This is the removable outer part of a drone's arm, 209 mm long, carrying two motors whose common axis is 235 mm from its inner end and whose lift is to be taken as 200 N. Measured from that end, an eight-sided spigot of 25.34 × 39.34 mm enters for 45 mm, with a 3 mm key under it at 22 mm and an M3 thread on top at 20 mm, while a slit sleeve of 28.5 × 42.5 mm closes round the outside of the first 28 mm. A heat rail inside needs M3 screws through the roof at 113 and 149 mm, the motor mount needs M3 screws through both sides at 200 mm, 8 mm above and below the middle, and the electronics slide in from the outer end: an eight-sided plug holder of 24.6 × 38.6 mm leads, and a 2 mm web 38 mm high follows with a speed controller on each side, together 22 mm wide and 24 mm high; 240 are needed a year.

The sleeve and the electronics suggest a thin eight-sided tube. I saw it from a 6063 profile, 28 × 42 mm outside and 25 × 39 mm inside, and drill it in a jig.

The highest stress is where the spigot ends: 200 N × 190 mm = 38 N m. With a section modulus of about 1.6 cm³ in the milled mouth there, that gives 24 MPa.

An extruded bore is too loose a fit for the joint, and here it is smaller than the spigot. So I mill the first 45 mm to 25.4 × 39.4 mm, which leaves 0.06 mm of play and a 1.3 mm wall.

A slot in the floor, 3.4 mm wide and 26 mm long, passes the key. It also lets the sleeve squeeze the mouth onto the spigot. All screw holes are 3.2 mm.

The model, in OpenSCAD:

```openscad
// Outer boom.

$fn = 96;

M3_FREE = 3.2;
BOOM = [28, 42, 7];
BOOM_BORE = [25, 39, 6];
BOOM_MOUTH = [25.4, 39.4, 6.1];  // the outer boom's bore, milled to size over the spigot
MOUTH_CORNER = 5.2;
MOTOR_R = 550;
BOOM_JOINT = 315;
BOOM_END = 524;
ARM_KEYWAY = [3.4, 26];
SPIGOT_OUT = 45;
SAFETY_X = 20;
ESC_X = -104;
HEAT_SCREWS = [ESC_X - 18, ESC_X + 18];
SIDE_SCREW_X = -35;
SIDE_SCREW_Z = 8;
eps = 0.01;

module octagon(size) {
    w = size[0];
    h = size[1];
    facet = size[2];
    half = [
        [w / 2 - facet, -h / 2],
        [w / 2, facet - h / 2],
        [w / 2, h / 2 - facet],
        [w / 2 - facet, h / 2]
    ];
    polygon(concat(half, [for (p = half) -p]));
}

module eight_sided(size, corner) {
    offset(r = corner) offset(delta = -corner) octagon(size);
}

// Extrudes a cross-section along the boom, from x0 to x1.
module along_boom(x0, x1) {
    translate([x0, 0, 0])
        rotate([90, 0, 90])
            linear_extrude(x1 - x0)
                children();
}

module keyway() {
    end = ARM_KEYWAY[1] - ARM_KEYWAY[0] / 2;
    translate([0, 0, -BOOM[1]])
        linear_extrude(BOOM[1])
            hull()
                for (x = [-end, end])
                    translate([x, 0]) circle(d = ARM_KEYWAY[0]);
}

difference() {
    along_boom(0, BOOM_END - BOOM_JOINT) octagon(BOOM);
    along_boom(-eps, BOOM_END - BOOM_JOINT + eps) octagon(BOOM_BORE);
    along_boom(-eps, SPIGOT_OUT) eight_sided(BOOM_MOUTH, MOUTH_CORNER);

    keyway();

    // safety screw and heat screws, through the top wall
    for (x = concat([SAFETY_X], [for (screw = HEAT_SCREWS) MOTOR_R + screw - BOOM_JOINT]))
        translate([x, 0, BOOM[1] / 2 - 3])
            cylinder(d = M3_FREE, h = 3 + eps);

    // side screws, through both side walls
    for (s = [1, -1])
        translate([MOTOR_R + SIDE_SCREW_X - BOOM_JOINT, 0, s * SIDE_SCREW_Z])
            rotate([-90, 0, 0])
                cylinder(d = M3_FREE, h = BOOM[0] + 2 * eps, center = true);
}
```
